This arm alone carries the turning half of a camera gimbal. From the pitch axis (x along it from the gimbal's middle, y rearward, z up):
two 9 × 3 mm bearings fill x = 9.3 to 15.9 with a washer between, the outer flanged 10.2 × 0.6; a stator with 10.4 mm bore and a 0.15 mm flat in front sits at x = 11 to 13.5, inside a 20 mm drum that ends at 14.2. The controller board (y = 18) takes M1.6 screws at x = 11.3, z = ±4.7, and a 1 mm pin at z = 6.9; the base (z = −10.5) takes M1.6 at (12.2, 12.3) and (12.2, 16.3), and a 1 mm pin at (13.1, 9.3). A sensor board lies at x = 15.8, under a cover at 16.9, on M1.2 screws at y = 9.4, z = −3.3 and 4.3, beside a 12 mm magnet that turns on the axis at x = 16.1 to 17.1. Behind it are the controller's two plugs, within x = 13.3 to 15.3 and z = −5.5 to 6.3, and their folded leads. The drum's 1.5 mm groove, radius 4.85, floor x = 8.9, needs a stop centred on the rear, spanning 30° between end centres. Loads: 10 N at x = −2.85; 0.12 N·m on the stop. Yearly: 1,500.

Both bearings share one bore, reamed to 9.02 mm for bonding, so they line up without adjustment. The hub round it is 10.36 mm across with a flat that keys the stator. Its wall is only 0.67 mm, and 0.52 mm at the flat. Yet the knock's 48 N on the nearer bearing gives just 48 × 2.7 / 46 = 2.8 MPa at the stator's end.

The stop is a tooth on the hub's end, about 4 mm long and 1 mm high. It takes 0.12 / 0.00485 = 25 N along its length, where it is strongest.

I mill the arm from aluminium 6061-T6: hub, tooth and bore in the first set-up, so that they are true to each other, then the outside. The plate is 2.4 mm thick. Behind the drum it thickens into a block, hollowed to a 10.9 mm radius for 0.9 mm of clearance, with lugs for the controller's and the base's screws.

From outside, a room holds the sensor board, a deeper floor seats the bearing's flange, and a well takes the folded leads. A 2.5 mm slot lets the stator's plug through.

CAD program (build123d, mm):

```python
"""Motor arm."""

import math
from build123d import *

AXIS_Z = 12.5
SCREW_D = 1.6
SCREW_PITCH = 0.35
SMALL_D = 1.2
TAP_DRILL = SCREW_D - SCREW_PITCH
FOOT_THREAD, BRIDGE_THREAD, DRILL_PAST = 2.6, 2.45, 0.55
PIN_D = 1
PIN_IN = 1.7
GLUE = 0.04
LEAD_IN = 0.3
SHORT_LEAD_IN = 0.2
BASE_T = 2
ARM_HALF = 8.3
BOARD_Y = 18
BRIDGE_Z, BRIDGE_PIN_Z, BRIDGE_RIGHT_X = 4.7, 6.9, 11.3
FOOT_Z = BASE_T - AXIS_Z
BLEND_R = 1.6
RING_X = -19
RING_T = 2.8
RING_MID = RING_X + RING_T / 2
MOTOR_FOOT_X = 12.2
MOTOR_FOOT_Y = 8.2
MOTOR_PIN_X = 13.1
BASE_SCREWS = [(RING_MID, 15.8), (MOTOR_FOOT_X, 12.3), (MOTOR_FOOT_X, 16.3)]
BASE_PINS = [(RING_MID, 13), (MOTOR_PIN_X, 9.3)]
BRIDGE_SCREWS = [(x, z) for x in (RING_MID, BRIDGE_RIGHT_X) for z in (-BRIDGE_Z, BRIDGE_Z)]
BRIDGE_PINS = [(x, BRIDGE_PIN_Z) for x in (RING_MID, BRIDGE_RIGHT_X)]
DRUM_D = 20
BEARING_D = 9
BEARING_W = 3
FLANGE_W = 0.6
BEARING_X, BEARING_GAP, BEARING_PLAY = 9.3, 0.6, 0.02  # the play is that of their bonded seats
COLLAR_X = BEARING_X + 2 * BEARING_W + BEARING_GAP
BEARING_SEAT = BEARING_D + BEARING_PLAY
STOP_R = 4.85
STOP_W = 1.5
STOP_X = 9.1
STOP_HALF = 15
STATOR_BORE = 10.4
STATOR_FLAT = 0.15
STATOR_X = 11
STACK = 2.5
ARM_X, ARM_FACE, BLOCK_X, LUG_X = 14.5, 16.9, 11.8, 9.8
BLOCK_ARC, BLOCK_NOSE_R, LUG_Y, LUG_R = 10.9, 2, 13.9, 1
LUG_WAIST, HUB_X, HUB_COLLAR_D, HUB_LEAD_IN_HALF = 2.9, 10.1, 11.6, 136  # the hub's lead-ins end short of the stop tooth
ROOM_D, ROOM_Z, ROOM_R, FLOOR_X = 16.2, (-5.4, 7.1), 1.1, COLLAR_X - FLANGE_W  # under the cover
LEDGE = 0.3  # width of the ledge between that room's round wall and the deeper floor on which the bearing's flange sits
LAND_X, LAND_Y = 15.8, 5.3  # seat of the sensor board
WELL_X, WELL_Y, WELL_Z = 12.7, 11.7, (-6.2, ROOM_Z[1])  # well for two plugs and the slack of their leads
PHASE_SLOT_W, PHASE_SLOT_Y, PHASE_SLOT_Z = 2.5, (6.3, 14.2), -0.5  # it passes the motor's plug
ANGLE_SCREWS = [(9.4, -3.3), (9.4, 4.3)]
HIGH = (Align.CENTER, Align.CENTER, Align.MAX)


def span(u, v, r=0, mode=Mode.ADD):
    """A rectangle from u[0] to u[1] and from v[0] to v[1], with corner radius r."""
    with Locations(((u[0] + u[1]) / 2, (v[0] + v[1]) / 2)):
        if r:
            RectangleRounded(u[1] - u[0], v[1] - v[0], r, mode=mode)
        else:
            Rectangle(u[1] - u[0], v[1] - v[0], mode=mode)


def corners(sketch, where):
    """The sketch's corners at which where(u, v) holds."""
    return [c for c in sketch.vertices() if where(c.X, c.Y)]


def across(x, sketch):
    """The sketch set square to the pitch axis at x."""
    return Plane.YZ.offset(x) * sketch


def turned(profile):
    """A half section of (radius, height) points, to be revolved about Z."""
    with BuildSketch(Plane.XZ) as section:
        with BuildLine():
            Polyline(*profile, close=True)
        make_face()
    return section.sketch


def blind_thread(length):
    """A tapped hole along -Z with the drilled run-out and point below it."""
    depth, point = length + DRILL_PAST, TAP_DRILL / 2 / math.tan(math.radians(59))
    profile = [(0, 0), (SCREW_D / 2, 0), (SCREW_D / 2, -length), (TAP_DRILL / 2, -length), (TAP_DRILL / 2, -depth), (0, -depth - point)]
    with BuildPart() as hole:
        revolve(turned(profile), Axis.Z)
    return hole.part


def pin_hole():
    """A drilled hole along -Z; the pin stops where its point begins."""
    point = PIN_D / 2 / math.tan(math.radians(59))
    with BuildPart() as hole:
        revolve(turned([(0, 0), (PIN_D / 2, 0), (PIN_D / 2, -PIN_IN), (0, -PIN_IN - point)]), Axis.Z)
    return hole.part


def arm_holes(side):
    """The tapped holes and pin holes of the left (-1) or right (1) arm: for the controller from behind, for the base from below."""
    rear = lambda places, hole: [Location((x, BOARD_Y, z), (-90, 0, 0)) * hole for x, z in places if x * side > 0]
    foot = lambda places, hole: [Location((x, y, FOOT_Z), (180, 0, 0)) * hole for x, y in places if x * side > 0]
    return rear(BRIDGE_SCREWS, blind_thread(BRIDGE_THREAD)) + rear(BRIDGE_PINS, pin_hole()) + foot(BASE_SCREWS, blind_thread(FOOT_THREAD)) + foot(BASE_PINS, pin_hole())


def motor_arm_outline(foot=False):
    with BuildSketch() as arm:
        Circle(DRUM_D / 2)
        span((0, BOARD_Y), (-ARM_HALF, ARM_HALF))
        if foot:
            span((MOTOR_FOOT_Y, BOARD_Y), (FOOT_Z, 0))
        fillet(corners(arm, lambda u, v: 0 < u < BOARD_Y - 0.01 and abs(abs(v) - ARM_HALF) < 0.01), BLEND_R)
    return arm.sketch


def arm_block():
    """The arm's thick root, hollowed to clear the drum."""
    with BuildSketch() as block:
        span((0, BOARD_Y), (0, ARM_HALF))
        span((MOTOR_FOOT_Y, BOARD_Y), (FOOT_Z, 0))
        Circle(BLOCK_ARC, mode=Mode.SUBTRACT)
        fillet(corners(block, lambda u, v: u < BLOCK_ARC and v > ARM_HALF - 0.01), BLOCK_NOSE_R)
    return block.sketch


def arm_lugs():
    """Two lugs for the controller's screws; the lower one is also the foot."""
    with BuildSketch() as lugs:
        span((LUG_Y, BOARD_Y), (LUG_WAIST, ARM_HALF))
        span((BLOCK_ARC, BOARD_Y), (FOOT_Z, -LUG_WAIST))
        fillet(corners(lugs, lambda u, v: u < LUG_Y + 0.01 and v > FOOT_Z + 0.01), LUG_R)
    return lugs.sketch


def arm_room():
    """The room under the cover, open to the controller."""
    with BuildSketch() as room:
        Circle(ROOM_D / 2)
        span((0, BOARD_Y + 2 * ROOM_R), ROOM_Z)
    return room.sketch


def flange_room():
    """The deeper part of it, round the bearing's flange."""
    with BuildSketch() as room:
        Circle(ROOM_D / 2 - LEDGE)
        span((LAND_Y, ROOM_D), (-ROOM_D, ROOM_D), mode=Mode.SUBTRACT)
        fillet(corners(room, lambda u, v: u > 0), ROOM_R)
    return room.sketch


def plug_well():
    with BuildSketch() as well:
        span((WELL_Y, BOARD_Y + 2 * ROOM_R), WELL_Z, ROOM_R)
    return well.sketch


def wire_slot(ends, z, width):
    with BuildSketch() as slot:
        with Locations(((ends[0] + ends[1]) / 2, z)):
            SlotOverall(ends[1] - ends[0], width)
    return slot.sketch


def phase_slot():
    return wire_slot(PHASE_SLOT_Y, PHASE_SLOT_Z, PHASE_SLOT_W)


def stator_seat(play=0):
    """The stator's bore with its flat at the front, or with play the hub."""
    radius = (STATOR_BORE - play) / 2
    with BuildSketch() as seat:
        Circle(radius)
        span((-STATOR_BORE, STATOR_FLAT - radius), (-radius, radius), mode=Mode.SUBTRACT)
    return seat.sketch


def stop_arc(half):
    """The stop's tooth, or the groove for it: an arc of so many degrees to each side of the rear."""
    with BuildSketch() as arc:
        SlotArc(Edge.make_circle(STOP_R, start_angle=-half, end_angle=half), STOP_W)
    return arc.sketch


def stop_tooth():
    """What stands of that arc on the hub's end."""
    arc = stop_arc(STOP_HALF)
    with BuildSketch() as tooth:
        add(arc)
        Circle((STATOR_BORE - GLUE) / 2, mode=Mode.INTERSECT)
    return tooth.sketch


def hub_lead_ins():
    """Chamfers for bearing and stator, as cutters along Z from the hub's end."""
    with BuildPart() as cutters:
        for radius, into_wall in ((BEARING_SEAT / 2, 1), ((STATOR_BORE - GLUE) / 2, -1)):
            past = radius - into_wall * SHORT_LEAD_IN
            section = turned([(radius + into_wall * SHORT_LEAD_IN, 0), (past, 2 * SHORT_LEAD_IN), (past, 0)])
            revolve(section.rotate(Axis.Z, 180 - HUB_LEAD_IN_HALF), Axis.Z, 2 * HUB_LEAD_IN_HALF)
    return cutters.part


holes, lead_ins, stator_end = arm_holes(1), hub_lead_ins(), STATOR_X + STACK
with BuildPart() as arm:
    extrude(across(ARM_X, motor_arm_outline()), ARM_FACE - ARM_X)
    extrude(across(BLOCK_X, arm_block()), ARM_X - BLOCK_X)
    extrude(across(LUG_X, arm_lugs()), BLOCK_X - LUG_X)
    extrude(across(HUB_X, stator_seat(GLUE)), stator_end - HUB_X)  # hub for stator and bearings
    with Locations(Plane.YZ.offset(ARM_X)):
        Cylinder(HUB_COLLAR_D / 2, ARM_X - stator_end, align=HIGH)
    extrude(across(STOP_X, stop_tooth()), HUB_X - STOP_X)
    extrude(across(LAND_X, arm_room()), ARM_FACE - LAND_X, mode=Mode.SUBTRACT)
    extrude(across(FLOOR_X, flange_room()), ARM_FACE - FLOOR_X, mode=Mode.SUBTRACT)
    extrude(across(WELL_X, plug_well()), ARM_FACE - WELL_X, mode=Mode.SUBTRACT)
    extrude(across(ARM_X, phase_slot()), ARM_FACE - ARM_X, mode=Mode.SUBTRACT)
    with Locations(Plane.YZ.offset(FLOOR_X)):
        CounterSinkHole(BEARING_SEAT / 2, BEARING_SEAT / 2 + LEAD_IN, counter_sink_angle=90)
    with Locations(Plane.YZ.offset(HUB_X)):
        add(lead_ins, mode=Mode.SUBTRACT)
    with Locations(Plane.YZ.offset(LAND_X)):
        with Locations(*ANGLE_SCREWS):
            Hole(SMALL_D / 2, LAND_X - ARM_X)
    add(holes, mode=Mode.SUBTRACT)

result = arm.part
```
